One hand opens a freezer's door with this part, which swings through 60° beside the door's edge and survives a 150 N pull at about 150 mm from its pivot; 3,000 are needed a year. Measured from the pivot axis (x toward the user, y up) and outward from the door's edge, it turns on a 12 mm shoulder screw from 22 to 42 mm out with a head 18 mm wide and 8 mm high, and carries a 5 mm latch plate whose outer face lies 28 mm out, on M5 screws at (−64, 0) and (−14, −27). A 19 mm cam lock with 16 mm flats, which are turned 62° from x toward y, sits at (−22, 46), its head's seat 49 mm out, and the latch plate should not show from the front.

Pivot, lock, latch plate and grip all meet in one piece, which suits a casting. At this volume a die pays, and A380 fills 3 mm walls. The handle is a shell, open toward the door, with 2° draft and ribs from the hub.

The hand goes through a loop 127 × 71 mm with bars 24 mm wide. A 150 N pull bends each side bar with 75 N × 71 / 2, which gives about 2 MPa. Casting, not strength, sets the wall.

A recess 8 mm deep puts the lock's seat at 49 mm and sinks the heads of lock and pivot below the rim. The hub is 19.6 mm long on the 20 mm shoulder, so it turns freely with 0.4 mm of play.

Two cored bosses reach down to the latch plate and are tapped M5. A skirt along the front hides the plate. The pivot's bore is drilled after casting.

CAD program (CadQuery, mm):

```python
"""Handle. The pivot's axis is x = y = 0, and z = 0 lies 35 mm out from the door's edge."""

from math import radians, sin
import cadquery as cq

LATCH_H = 22
CAST_WALL = 3
CAST_DRAFT = 2
HANDLE_Z, HANDLE_T, RECESS_Z, HUB_D, PIVOT_D, PIVOT_SEAT = 35, 22, 14, 26, 12, 6.8
HANDLE, LOOP, RECESS = (-132, 43, -60, 175, 45), (-108, 19, 80, 151, 22), (-110, 21, -40, 66, 22)  # x0, x1, y0, y1, radius
CAM_Z, CAM_T, CAM_SCREWS = 23, 5, [(-64, 0), (-14, -27)]
CAM_SEAT = CAM_Z + CAM_T - HANDLE_Z
STOP_ANGLE = 62
LOCK = (-22, 46)


def window(x0, x1, y0, y1, r=0, grow=0, z=0):
    """A rectangle by its edges, grown all round."""
    sketch = cq.Sketch().rect(x1 - x0 + 2 * grow, y1 - y0 + 2 * grow)
    if r:
        sketch = sketch.vertices().fillet(r + grow).reset()
    return sketch.moved(cq.Location(cq.Vector((x0 + x1) / 2, (y0 + y1) / 2, z)))


def boss(places, d, z0, z1, draft=CAST_DRAFT):
    """Round bosses or cored holes, d across at z0 and narrowing down to z1."""
    height = z0 - z1
    cone = cq.Solid.makeCone(
        d / 2, d / 2 - height * sin(radians(draft)), height, cq.Vector(0, 0, z0), cq.Vector(0, 0, -1)
    )
    return cq.Workplane("XY").pushPoints(places).eachpoint(lambda loc: cone.moved(loc))


def blend(body, r, low):
    """Rounds the inside corners of a casting above a height."""
    solid = body.solids().val()

    def inside_corner(edge):
        middle = edge.positionAt(0.5)
        if middle.z < low:
            return False
        normals = [face.normalAt(middle).normalized() for face in edge.ancestors(solid, "Face").Faces()]
        return normals[0].getAngle(normals[-1]) > radians(25) and solid.isInside(
            middle + (normals[0] - normals[-1]) * 0.05
        )

    return body.edges().filter(inside_corner).fillet(r)


def tapered(plan, z0, z1, grow=0, draft=CAST_DRAFT, edge=0):
    """A block on plan (x0, x1, y0, y1, radius) that narrows from z0 toward z1; edge rounds its top."""
    body = (
        cq.Workplane("XY")
        .placeSketch(
            window(*plan, grow, z0),
            window(*plan, grow - abs(z1 - z0) * sin(radians(draft)), z1),
        )
        .loft(ruled=True)
    )
    return body.edges(">Z").fillet(edge) if edge else body


def rib(a, b, z0, z1):
    """A cast rib from point to point, narrowing from z0 toward z1."""
    run = cq.Vector(*b) - cq.Vector(*a)
    place = cq.Plane(origin=(*a, 0), xDir=run, normal=(0, 0, 1)).location
    block = tapered((0, run.Length, -CAST_WALL / 2, CAST_WALL / 2, 0), z0, z1)
    return cq.Workplane(obj=block.val().moved(place))


def handle_casting():
    wall, hub, under, hem = CAST_WALL, LATCH_H + 0.2 - HANDLE_Z, RECESS_Z - 1, CAM_Z - HANDLE_Z
    skirt = (  # hides the cam from the front
        tapered(HANDLE, 0, hem)
        .cut(tapered(HANDLE, 0, hem, -wall, -CAST_DRAFT))
        .intersect(tapered((-30, 60, -70, 70, 5), 0, hem, draft=20))
    )
    handle = (
        tapered(HANDLE, 0, HANDLE_T, edge=5)
        .cut(tapered(HANDLE, 0, HANDLE_T - wall, -wall, edge=2))
        .union(tapered(LOOP, 0, HANDLE_T - 1, wall, -CAST_DRAFT))
        .union(tapered(RECESS, RECESS_Z - wall, HANDLE_T - 1, wall, -CAST_DRAFT))
        .union(skirt)
        .cut(tapered(LOOP, 0, HANDLE_T, 0, -CAST_DRAFT))
        .cut(tapered(RECESS, RECESS_Z, HANDLE_T, 0, -CAST_DRAFT))
    )
    handle = handle.edges().filter(lambda e: abs(e.Center().z - RECESS_Z) < 0.01).fillet(2)
    ceiling = handle.faces("|Z").filter(lambda f: abs(f.Center().z - (HANDLE_T - wall)) < 0.01).val()
    handle = handle.newObject([e for wire in ceiling.innerWires() for e in wire.Edges()]).fillet(1)

    x, y = CAM_SCREWS[1]
    for a, b in [
        ((RECESS[0], 0), (RECESS[1], 0)),
        ((0, 0), (0, RECESS[3] - 1)),
        ((0, 0), (1.4 * x, 1.4 * y)),
        ((CAM_SCREWS[0][0], RECESS[2]), (CAM_SCREWS[0][0], RECESS[3])),
    ]:
        handle = handle.union(rib(a, b, under, 1))
    handle = (
        handle.union(boss([(0, 0)], HUB_D, under, hub))
        .cut(boss([(0, 0)], 20, RECESS_Z, PIVOT_SEAT))  # the pivot's head lies sunk
        .union(boss(CAM_SCREWS, 11, under, CAM_SEAT))
    )
    handle = blend(handle, 0.6, low=0.5)

    # double-D hole of a 19 mm cam lock
    double_d = cq.Sketch().circle(9.6).rect(20, 16.2, angle=STOP_ANGLE, mode="i")
    return handle.cut(
        cq.Workplane("XY", origin=(*LOCK, RECESS_Z)).placeSketch(double_d).extrude(-CAST_WALL)
    )


screw_seats = cq.Workplane("XY", origin=(0, 0, CAM_SEAT)).pushPoints(CAM_SCREWS)

result = (
    handle_casting()
    .cut(cq.Workplane("XY").circle(PIVOT_D / 2).extrude(HANDLE_T, both=True))
    .cut(screw_seats.circle(2.5).extrude(13, combine=False))  # M5
    .cut(screw_seats.circle(2.1).extrude(15, combine=False))
)
```
